This plate carries the power electronics inside a service robot's base. One a year.

Datum: the robot's upright axis; x to its left, y to the rear. Pillars with M6 threads clamp the plate from below and above at x ±130, y ±100, and pass the upper body's weight straight through. Under it lie two rails, 25 mm wide, centred on x ±130, from y -112 rearward.

Motor and brake leads, up to 7 mm thick, rise with their plugs at x ±51 and ±19, y 0. A battery strap is worked from above, from y 141 rearward.

Modules, each held by two M3 screws (length x width / screw spacing): two 116 x 60/106, two 70 x 50/60, three 66 x 32/56, two 116 x 22/106, and one each of 64 x 30/54, 78 x 42/68 and 54 x 30/44. Together they weigh 0.8 kg. Their screws are driven from above.

With the pillars passing the body's weight straight through, the plate only holds 0.8 kg of modules, so 2 mm 5052-H32 sheet is enough. It is laser-cut flat, 390 x 280 mm, with rounded corners.

The rear edge ends at y 140, just clear of the battery strap. The two largest modules have their screws outside the rails, at x ±158, which sets the width; the screws of all the others lie between the rails. Every M3 screw goes into a clinched nut, as nobody reaches underneath. The nuts' bodies hang below the sheet, so I place each module to keep them off the rails. The closest clears by 1.3 mm.

A 140 x 90 mm window in the middle lets the motor and brake leads come up with their plugs on. The 24 nut holes are 4.25 mm: the shank of an M3 clinch nut can measure 4.22 mm, so a 4.2 mm hole could be 0.02 mm too tight to let it in. They are cut at 4 mm, which leaves the reamer 0.25 mm to take off, and then reamed to size, at most 0.08 mm over and nothing under, since clinched nuts need a true hole.

CAD program (CadQuery, mm):

```python
"""Lower deck."""

import cadquery as cq

CLEAR = {3: 3.4, 4: 4.5, 5: 5.5, 6: 6.6, 8: 9}  # ISO 273, medium
CLINCH = {3: (4.25, 6.3, 1.5), 5: (6.4, 8.7, 2), 6: (8.7, 11, 4)}  # self-clinching nuts: hole, body, height
CASTOR_X = 130
PILLAR_Y = 100
PILLARS = [(x, y) for x in (-CASTOR_X, CASTOR_X) for y in (-PILLAR_Y, PILLAR_Y)]
DECK = (390, 280, 70)
DECK_T = 2
DECK_WINDOW = (140, 90, 20)
DECK_WINDOW_Y = -10
MODULES = {
    "Wheel driver": ((96, 60, 28), {"motor": (-34, 0), "supply": (0, 0), "signal": (34, 0)}),
    "Shoulder driver": ((50, 50, 22), {"motor": (-15, 0), "supply": (0, 0), "signal": (15, 0)}),
    "Converter": ((46, 32, 18), {"in": (-14, 0), "enable": (0, 0), "out": (14, -7), "out 2": (14, 7)}),
    "Fuse holder": ((44, 30, 22), {"in": (15, 0), "out": (-15, -7), "charge": (-15, 7)}),
    "Battery guard": ((58, 42, 20), {"in": (20, 0), "out": (-20, 0)}),
    "Relay": ((34, 30, 28), {"30": (-9, -8), "87": (-9, 8), "85": (9, -8), "86": (9, 8)}),
    "Terminal block": ((96, 22, 18), {k: (12 * k - 42, 0) for k in range(8)}),
    "Sound module": ((50, 34, 12), {"supply": (-16, 0), "signal": (0, 0), "speaker": (16, 0)}),
    "Radio module": ((38, 18, 8), {"signal": (8, 0)}),
}
EAR = 10


def place(x, y, turn=0):
    return cq.Location((x, y, 0), (0, 0, 1), turn)


SIDES = (1, -1)  # the robot's left, its right
DECK_MODULES = {
    "Wheel driver-1": place(158, 0, -90), "Wheel driver-2": place(-158, 0, -90),
    "Shoulder driver-1": place(70, -100, -90), "Shoulder driver-2": place(-70, -100, -90),
    "Converter 12 V-1": place(0, -100, -90), "Converter 6 V-1": place(-98, -12, -90),
    "Converter 5 V-1": place(98, -12, -90),
    "Fuse holder-1": place(78, 118), "Battery guard-1": place(0, 115), "Relay-1": place(-72, 118),
    "Terminal block-1": place(60, 62), "Terminal block-2": place(-60, 62)}


def kind_of(copy):
    return next(kind for kind in MODULES if copy.startswith(kind))


def ears(copy):
    return [(s * (MODULES[kind_of(copy)][0][0] + EAR) / 2, 0) for s in SIDES]


def spread(at, points):
    """The points on the place."""
    return [(at * cq.Location((x, y, 0))).toTuple()[0][:2] for x, y in points]


def rounded_plate(length, width, radius):
    return (
        cq.Workplane("XY")
        .box(length, width, DECK_T, centered=(True, True, False))
        .edges("|Z")
        .fillet(radius)
    )


result = (
    rounded_plate(*DECK)
    .cut(rounded_plate(*DECK_WINDOW).translate((0, DECK_WINDOW_Y, 0)))
    .faces(">Z")
    .workplane(origin=(0, 0, 0))
    .pushPoints(PILLARS)
    .hole(CLEAR[6])
    .faces(">Z")
    .workplane(origin=(0, 0, 0))
    .pushPoints([point for name, at in DECK_MODULES.items() for point in spread(at, ears(name))])
    .hole(CLINCH[3][0])  # cut at 4, then reamed, +0.08/-0
)
```
